- Carries a spraying drone's control electronics over a round 160 mm opening in the frame's top plate. A live 44.4 V board lies below that opening.
- Datum: centre of the opening. Bearings run anticlockwise from x.
- Supports: six M3 threads under the top plate, at (93.5, 12) and every 60° from there.
- Units, stuck on with pads: 72 × 48 mm in the middle. At radius 70: 38 × 28 at 330°, 38 × 28 at 270° and 47 × 34 at 210°. Together 0.22 kg.
- Leads up to 4 mm thick rise at radius 66, at 0° and every 60°. Two 1.5 mm aerial leads rise at (±21, −72).
- Room: 5.5 mm bolt heads at (106, ±23), repeated every 60°.
- Load: twice the units' weight in a hard landing, about 4 N.
- 300 a year.

The load is only 4 N, so insulation decides the material: the plate lies over a live board, and a loose lead must not find metal. Phenolic sheet, 2 mm thick, insulates and is stiff enough. At 300 a year it is routed straight from sheet, with no tool to pay for.

The outline is a twelve-sided polygon, 198 mm across flats. It overlaps the opening by 19 mm, leaves 3.8 mm of material outside the screw holes, and stays about 4 mm clear of the bolt heads. The corners are rounded to 10 mm.

Six slots of 22 × 10 mm lie clear of the units, so that several leads can rise together next to the unit they serve. The two aerial leads have 3.4 mm holes of their own, the same size as the six screw holes.

The part in build123d (millimetres):

```python
"""Equipment plate."""

import math
from build123d import *

ARMS = 6
ARM_PITCH = 360 / ARMS
CLEAR = {3: 3.4, 4: 4.5, 5: 5.5}
DECK_R, DECK_T = 99, 2
DECK_SLOT = (22, 10)
DECK_SLOT_R = 66
TUBE_START = 96
STOP_D, STOP_Y = 5, 12
COAX_AT = [(21, -72), (-21, -72)]


def sin(degrees):
    return math.sin(math.radians(degrees))


def cos(degrees):
    return math.cos(math.radians(degrees))


def turned(x, y, angle):
    return x * cos(angle) - y * sin(angle), x * sin(angle) + y * cos(angle)


def round_arms(points):
    return [turned(x, y, k * ARM_PITCH) for k in range(ARMS) for x, y in points]


STOPS = round_arms([(TUBE_START - STOP_D / 2, STOP_Y)])

with BuildPart() as plate:
    with BuildSketch() as plan:
        RegularPolygon(DECK_R, 2 * ARMS, major_radius=False, rotation=ARM_PITCH / 4)
        fillet(plan.vertices(), 10)
        with PolarLocations(DECK_SLOT_R, ARMS):
            SlotOverall(*DECK_SLOT, rotation=90, mode=Mode.SUBTRACT)
        with Locations(*STOPS, *COAX_AT):
            Circle(CLEAR[3] / 2, mode=Mode.SUBTRACT)
    extrude(amount=DECK_T)

result = plate.part
```
